- End piece of a work tray: closes the tray beside its nest plate and keeps the thin base straight when people lift the empty tray, about 13 kg, by its ends.
- Needed: 200 a year.
- Datum: tray centre, z = 0 on top of the base plate.
- Base plate: 6 mm thick, 426 mm wide, ending at x = 395. It has M5 threads at x = 375, y = ±144, ±172 and ±200.
- Nest plate: ends at x = 354, with its top at z = 15. It grows as it warms and is free to slide.
- Work and hands pass over the top, so nothing may catch them.
- Room above: up to z = 20. Dry, 5 to 40 °C.

A length of flat bar is enough here: 40 x 15 in 6061-T6, sawn to the tray's width of 426 and anodised. No face needs milling.

The width of 40 fills the end of the base from x = 355 to 395 and leaves 1 mm to the nest plate for its growth. The height of 15 brings the top level with the nest plate, so work slides over without a step.

It also stiffens the end. A bar 15 high is about sixteen times as stiff as a 6 mm strip of the same width, since stiffness goes with the cube of the height.

Six countersunk holes for M5 keep the screw heads below the surface. Screws 20 long then reach 5 mm into the base and do not come out underneath. All edges, those of the sawn ends too, are broken by 0.25, because this is where the tray is held.

The model, in CadQuery:

```python
"""Tray bar, drawn about its own middle: x = 0 here is x = 375 on the tray. z = 0 is the top of the base plate."""

import cadquery as cq

EDGE_BREAK = 0.25  # chamfer on the bar's edges, which hands meet
TRAY_W = 426
TRAY_T = 15
TRAY_BAR_W = 40
BAR_SCREWS = (-200, -172, -144, 144, 172, 200)
CLEAR = {3: 3.4, 4: 4.5, 5: 5.5, 6: 6.6, 8: 9, 10: 11}

result = (
    cq.Workplane("XY")
    .box(TRAY_BAR_W, TRAY_W, TRAY_T, centered=(True, True, False))
    .edges()
    .chamfer(EDGE_BREAK)
    .faces(">Z")
    .workplane(origin=(0, 0, TRAY_T))
    .pushPoints([(0, y) for y in BAR_SCREWS])
    .cskHole(CLEAR[5], 2.24 * 5, 90)
)
```
